Lower arm of a six-axis robot, standing beside the forearm; 400 a year. Datum: shoulder axis, arm upright, x forward, y left, z up; angles from x upward.
- Shoulder drive: face y −80, Ø340; M16 threads every 15° on Ø296, from 7.5°; Ø12 pins x ±161.
- Elbow drive: axis z 1250, face y −232, Ø330; same pattern on Ø292; pins x ±156.
- Balance cylinder: Ø40 pin at x −170, z −70; its 53 wide eye, centred on y −170, pulls 43 kN.
- Stops: reach y −49 at radius 254, 152° to 168°, for 110 kN; y −145 at radius 300 about the elbow, −73° to −62°, for 50 kN.
- Bending 17.5 kN m at the shoulder; forearm load in plane y 0.
- Conduit clamp: M8 at x ±94, y −235, z 190, for the Ø80 and Ø64 conduits that run up inside this arm.
- Zero gauges: M6 at x −170 and −148, y −86, z 169; M8 at 150° about the elbow, y −200.
- Equipment: M8 at x ±28, y −476, z 527.

The forearm's load lies in another plane than this arm, so the arm twists as well as bends. A closed box resists both. This one is closed from z 300 to 1020; beyond, its outer side is open for the screws and conduits, and there it twists more easily. I cast it in ductile iron, in sand over cores, with 11 mm walls. It tapers from 464 mm wide at the shoulder to 430 at the elbow. Bending stress midway stays under 15 MPa, so stiffness and sound casting set the walls.

A cheek 20 mm thick runs from the shoulder hub to both side walls and sweeps up into them with R80, so the hub's load reaches the whole box.

The cylinder's clevis takes the place of five shoulder screws, and a step in the casting that of a sixth. The other 18, at 80 kN each, hold 18 × 80 × 0.15 × 0.148 = 32 kN m by friction. The 17.5 kN m at the shoulder is well within that. Under each screw a drill's point cuts a true cone in the cast floor for a coned washer.

The clevis has milled pads 54 apart for the 53 mm eye. Both stop lugs are cast on.

CAD program (build123d, mm):

```python
"""Link arm."""

import math
from collections import namedtuple
from functools import cache
from build123d import *

LINK = 1250
LEAN = 32
STOCK = 3


def right(y, x=0, z=0):
    return Plane((x, y, z), (1, 0, 0), (0, -1, 0))


def left(y, x=0, z=0):
    return Plane((x, y, z), (1, 0, 0), (0, 1, 0))


def front(x, y=0, z=0):
    return Plane((x, y, z), (0, 1, 0), (1, 0, 0))


def polar(r, angle, centre=(0, 0)):
    return centre[0] + r * math.cos(math.radians(angle)), centre[1] + r * math.sin(math.radians(angle))


def spun(point, angle):
    return (*polar(point[1], angle + 90, polar(point[0], angle)), *point[2:])


def ring(r, count, first=0):
    return tuple(polar(r, first + 360 * k / count) for k in range(count))


def radial(at, r, angle, z=0):
    """Faces outward from the axis of a plane."""
    return Plane(at.from_local_coords((*polar(r, angle), z)), at.z_dir, at.from_local_coords(polar(1, angle)) - at.origin)


PITCH = {3: 0.5, 4: 0.7, 5: 0.8, 6: 1, 8: 1.25, 10: 1.5, 12: 1.75, 16: 2, 20: 2.5, 24: 3}
CLEAR = {3: 3.4, 4: 4.5, 5: 5.5, 6: 6.6, 8: 9, 10: 11, 12: 13.5, 16: 17.5, 20: 22, 24: 25}
CENTRE = ((0, 0),)
CUT = Mode.SUBTRACT
Holes = namedtuple("Holes", "at spots d depth tap thread head sink ream fine nut", defaults=(0, 0, None, 0, 0, 0, 0))
POINT_SLOPE = math.tan(math.radians(59))


def tapped(at, spots, m, thread):
    return Holes(at, spots, round(m - PITCH[m] + 0.01, 1), thread + 3 * PITCH[m], m, thread)


def clearance(at, spots, m, depth, head=None):
    return Holes(at, spots, CLEAR[m], depth, head=head)


def reamed(at, spots, d, depth):
    return Holes(at, spots, d, depth, ream=round(d - 0.2, 1) if d <= 13 else math.ceil(2 * d - 1) / 2 if d <= 25 else d)


def outline(points):
    """A polygon through (x, y) or (x, y, corner radius); a negative radius is a chamfer."""
    turn = sum(a[0] * b[1] - a[1] * b[0] for a, b in zip(points, [*points[1:], points[0]]))
    with BuildSketch() as sketch:
        Polygon(*[p[:2] for p in (points if turn > 0 else points[::-1])], align=None)
        for p in points:
            if p[2:] and p[2]:
                (fillet if p[2] > 0 else chamfer)(sketch.vertices().sort_by_distance((*p[:2], 0))[0], abs(p[2]))
    return sketch.sketch


def box(x0, x1, y0, y1, r=0):
    return [(x0, y0, r), (x1, y0, r), (x1, y1, r), (x0, y1, r)]


def slab(shape, at, height, taper=0, mode=Mode.ADD):
    extrude(at * (outline(shape) if isinstance(shape, list) else shape), height, taper=taper, mode=mode)


def turned(profile, at=Plane.XY, mode=Mode.ADD):
    """Revolves (radius, height) points about the plane's normal."""
    revolve(Plane(at.origin, at.x_dir, -at.y_dir) * outline(profile), Axis(at.origin, at.z_dir), mode=mode)


def disc(d, z0, z1, at=Plane.XY, bore=0, mode=Mode.ADD):
    turned(box(bore / 2, d / 2, z0, z1), at, mode)


def boss(d, z0, z1, at=Plane.XY, edge=0, mode=Mode.ADD):
    """A cast boss, d at its end z1, with 2 degrees of draft."""
    turned([(0, z0), (d / 2 + abs(z1 - z0) * math.tan(math.radians(2)), z0), (d / 2, z1, edge), (0, z1)], at, mode)


def drill(*groups):
    """Threads are drawn at their major diameter; blind holes end in the drill's point."""
    tools = []
    for h in groups:
        r, mouth = (h.ream or h.d) / 2, (h.tap or h.d) / 2
        profile = [(h.head[0] / 2, 0), (h.head[0] / 2, -h.head[1]), (mouth, -h.head[1])] if h.head else [(h.sink / 2, 0), (mouth, mouth - h.sink / 2)] if h.sink else [(mouth, 0)]
        profile += [(radius, -(h.thread or h.depth)) for radius in (mouth, r) if r < mouth]
        with BuildPart() as tool:
            turned([(0, 0), *profile, (r, -h.depth), (0, -h.depth - r / POINT_SLOPE)])
        tools += [h.at * Pos(*spot) * tool.part for spot in h.spots]
    add(tools, mode=CUT)


Reducer = namedtuple("Reducer", "flange thick body back ahead out carrier case_ring out_ring sleeve through kg")
A2_GEAR = Reducer(444, 25, 380, 105, 45, 55, 340, (207, 36, 12), (148, 24, 16), 70, False, 88)
A3_GEAR = Reducer(500, 25, 360, 20, 105, 122, 330, (235, 36, 12), (146, 24, 16), 70, False, 66)


def bolt_ring(spec):
    return ring(spec[0], spec[1], 180 / spec[1])


def dowel_ring(gear):
    return ring(gear.carrier / 2 - 9, 2)


GAUGE_BOLTS = ((78, 0), (100, 0))
A2_GAUGE_AT = (-248, 169)
A3_GAUGE_ANGLE = 150
A2_SEAT_Y = -25
BALANCE_Y = -170
PIN_GROOVE = (12, 23)  # the counterbalance's pins slide into H7 bores by hand, and set screws in this groove keep them in
LINK_R = (232, 215)  # at the shoulder and at the elbow
LINK_PARTING, CROWN_Y, CROWN_R, LINK_WALL = -200, -472, 135, 11
A2_OUT_Y = A2_SEAT_Y - A2_GEAR.out
A3_SEAT_Y = -110
A3_OUT_Y = A3_SEAT_Y - A3_GEAR.out
LINK_BACK = (-86, -185)  # the side toward the forearm, at the shoulder and at the elbow
CHEEK_Y, LONG_SEAT_Y, SHORT_SEAT_Y, ELBOW_SEAT_Y = -235, -215, -115, -266
STEP = -95
CHEEK_T, CHEEK_TOP, CHEEK_HALF, CHEEK_BLEND = 20, 150, 217, 80  # the cheek ties the hub to both side walls, and its upper edge sweeps into them
EYE, EYE_PIN, EYE_SLOT = (-170, -70), 40, 60
EYE_PADS = 56
EYE_GAP = 54
CONE_SEAT = (32, 2.5)  # under each screw a drill's point makes a true seat for a coned washer
EYE_SUNK = 146
LONG_SCREWS = tuple(polar(A2_GEAR.out_ring[0], -52.5 + 15 * k) for k in range(15))
SHORT_SCREWS = tuple(polar(A2_GEAR.out_ring[0], -82.5 - 15 * k) for k in range(3))
A2_LUG, A3_LUG = (152, 168), (-73, -62)  # the stop lugs, from and to
A3_STOP_R = 300
CROWN_PADS = (527, 612)
LINK_CLAMP = right(CHEEK_Y, 0, 190)
CLAMP_BOLTS = ((-94, 0), (94, 0))
LINK_HOLES = {
    "long": clearance(right(LONG_SEAT_Y), LONG_SCREWS, 16, A2_OUT_Y - LONG_SEAT_Y),
    "short": clearance(right(SHORT_SEAT_Y), SHORT_SCREWS, 16, A2_OUT_Y - SHORT_SEAT_Y),
    "elbow": clearance(right(ELBOW_SEAT_Y, 0, LINK), bolt_ring(A3_GEAR.out_ring), 16, A3_OUT_Y - ELBOW_SEAT_Y),
    "A2 dowels": reamed(left(A2_OUT_Y), dowel_ring(A2_GEAR), 12.07, 17),
    "A3 dowels": reamed(left(A3_OUT_Y, 0, LINK), dowel_ring(A3_GEAR), 12.07, 17),
    "clamp": tapped(LINK_CLAMP, CLAMP_BOLTS, 8, 18),
    "equipment": tapped(right(CROWN_Y - 4, 0, CROWN_PADS[0]), ((-28, 0), (28, 0)), 8, 18),
    "keeper": tapped(radial(right(CHEEK_Y + EYE_SUNK, *EYE), 61, 215, sum(PIN_GROOVE) / 2), CENTRE, 10, 45),
    "bracket": tapped(left(LINK_BACK[0], *A2_GAUGE_AT), GAUGE_BOLTS, 6, 13),
    "gauge": tapped(radial(right(LINK_PARTING, 0, LINK), LINK_R[1], A3_GAUGE_ANGLE), CENTRE, 8, 24),
}
CONE_SEATS = [Holes(LINK_HOLES[name].at, LINK_HOLES[name].spots, *CONE_SEAT) for name in ("long", "short", "elbow")]


def sector(r0, r1, a, b, corner=6):
    """On the link's back, from where its angles are seen mirrored."""
    return [polar(r, -angle) + (corner,) for r, angle in ((r0, a), (r1, a), (r1, b), (r0, b))]


def link_plan(wall):
    with BuildSketch() as plan:
        low, high = (r - wall for r in LINK_R)
        slant = math.degrees(math.asin((low - high) / LINK))
        with BuildLine():
            a = ThreePointArc(polar(low, 180 - slant), (0, -low), polar(low, slant))
            b = ThreePointArc(polar(high, slant, (0, LINK)), (0, LINK + high), polar(high, 180 - slant, (0, LINK)))
            Line(a @ 1, b @ 0)
            Line(b @ 1, a @ 0)
        make_face()
    return plan.sketch


def link_beam(wall):
    """The crowned beam, or with a wall the room in it."""
    with BuildPart() as part:
        slab(link_plan(wall), right(LINK_PARTING), LINK_PARTING - CROWN_Y - wall, 10)
        fillet(part.edges().group_by(Axis.Y)[0], CROWN_R - wall)
        slab(link_plan(wall), right(LINK_PARTING), -130, 2)
        slab([(0, -300), (LINK_BACK[0] - wall, -300), (LINK_BACK[0] - wall, 310, 600), (LINK_BACK[1] - wall, 800, 600), (LINK_BACK[1] - wall, 1500), (0, 1500)], front(-300), 600, mode=CUT)
    return part.part


def eye_lug(mode=Mode.ADD):
    with BuildSketch() as lug:
        SlotCenterPoint((EYE[0] + 50, EYE[1] + 35), EYE, 126)
    for face in (LINK_BACK[0], CHEEK_Y):
        slab(lug.sketch, right(LINK_PARTING), LINK_PARTING - face, 2, mode)


@cache
def link_skin():
    with BuildPart() as part:
        add(link_beam(0))
        slab([(-500, 335), (CHEEK_Y, 70, 200), (CHEEK_Y, -300), (-500, -300)], front(-300), 600, mode=CUT)  # scoop at the shoulder
        slab([(-500, 985), (-438, 1050, 100), (-335, LINK, 600), (-275, 1500), (-500, 1500)], front(-300), 600, mode=CUT)  # scoop at the elbow
        boss(A2_GEAR.carrier + 4, -100, A2_OUT_Y + STOCK, left(0))
        eye_lug()
        slab(sector(200, 292, A2_LUG[0] - 2, A2_LUG[1] + 6, 10), left(LINK_PARTING), LINK_BACK[0] - LINK_PARTING - 1, 2)
        slab(sector(230, 280, *A2_LUG), left(LINK_BACK[0] - 3), 40, 2)
        slab(sector(A3_STOP_R - 28, A3_STOP_R + 28, *A3_LUG), left(LINK_BACK[1] - 2, 0, LINK), 42, 2)
        for z in CROWN_PADS:
            slab(box(-44, 44, -24, 24, 16), right(CROWN_Y + 2, 0, z), 6, 20)
    return part.part


@cache
def link_rooms(stock=0):
    with BuildPart() as beam:
        add(link_beam(LINK_WALL))
        slab([(0, -300), (CHEEK_Y, -300), (CHEEK_Y, 20), (0, 20)], front(-300), 300, mode=CUT)
        with BuildSketch(mode=Mode.PRIVATE) as web:
            Rectangle(600, 600)
            add(outline(box(-CHEEK_HALF, CHEEK_HALF, CHEEK_TOP, LINK, CHEEK_BLEND)), mode=CUT)
        slab(web.sketch, right(CHEEK_Y + CHEEK_T), CHEEK_T, mode=CUT)
        slab([spun(p, -LEAN) for p in box(-300, 300, -300, STEP + 14)], right(0), -CHEEK_Y, mode=CUT)
        disc(348, 0, -CHEEK_Y, right(0), mode=CUT)
        for x, _ in CLAMP_BOLTS:
            boss(30, -150, 0, right(CHEEK_Y, x, LINK_CLAMP.origin.Z), mode=CUT)
        disc(150, 0, 152, right(0, *polar(228, sum(A2_LUG) / 2)), mode=CUT)
        boss(100, 150, 215, right(0, *polar(A3_STOP_R, sum(A3_LUG) / 2, (0, LINK))), 8, CUT)
        slab([(0, LINK - 50), (ELBOW_SEAT_Y + 4, LINK - 50), (ELBOW_SEAT_Y + 4, 1500), (0, 1500)], front(-300), 600, mode=CUT)
        turned([(0, 150), (212, 150), (200, -ELBOW_SEAT_Y - 4, 15), (168, -ELBOW_SEAT_Y - 4), (166, -ELBOW_SEAT_Y), (126, -ELBOW_SEAT_Y), (125, -ELBOW_SEAT_Y - 4), (118, -ELBOW_SEAT_Y - 4),
                (114, 284, 6), (0, 284)], right(0, 0, LINK), CUT)
        with BuildSketch(mode=Mode.PRIVATE) as trench:  # for the long screws
            SlotArc(Edge.make_circle(A2_GEAR.out_ring[0], start_angle=-53, end_angle=158), 38)
        slab(trench.sketch, right(LONG_SEAT_Y), 30)
    with BuildPart() as hub_room:
        turned([(0, 50), (127, 50), (124, 200, 8), (114, 202, 4), (112, 221, 8), (0, 221)], right(0))
        slab([spun(p, -LEAN) for p in ((-300, -300), (300, -300), (300, STEP + 14), (-30, STEP + 14), (-300, STEP + 90))], right(0), 300, mode=CUT)
    with BuildPart() as shoulder:
        slab([spun(p, -LEAN) for p in box(-300, 300, -300, STEP)], right(0), 300)
        disc(372, 0, -SHORT_SEAT_Y, right(0), mode=CUT)
        eye_lug(CUT)
        slab([polar(75, 28, EYE) + (60,), polar(300, 115, EYE), polar(300, 208, EYE), polar(300, 300, EYE)], right(BALANCE_Y + EYE_SLOT / 2), EYE_SLOT)  # the rod swings in here
        for cheek in (right(BALANCE_Y, *EYE), left(BALANCE_Y, *EYE)):
            disc(EYE_PADS, EYE_GAP / 2 - stock, EYE_SLOT / 2, cheek, mode=CUT)
        turned([(0, 40), (160, 40), (180, -A2_OUT_Y - stock), (0, -A2_OUT_Y - stock)], right(0))
        add(hub_room.part)
    with BuildPart() as elbow:
        face, r = -A3_OUT_Y - stock, A3_GEAR.carrier / 2
        turned([(0, 150), (198, 150), (198, -LINK_BACK[1]), (186, 4 - A3_OUT_Y, 4), (r, 4 - A3_OUT_Y, 2), (r, face), (100, face), (100, 4 - A3_OUT_Y), (96, 270, 10), (0, 270)], right(0, 0, LINK))
    return beam.part, shoulder.part, elbow.part


@cache
def make_link_arm():
    with BuildPart() as part:
        add(link_skin())
        for room in link_rooms():
            add(room, mode=CUT)
        disc(EYE_PIN, 70, 250, right(0, *EYE), mode=CUT)
        drill(*LINK_HOLES.values())
        drill(*CONE_SEATS)
    return part.part


result = make_link_arm()
```
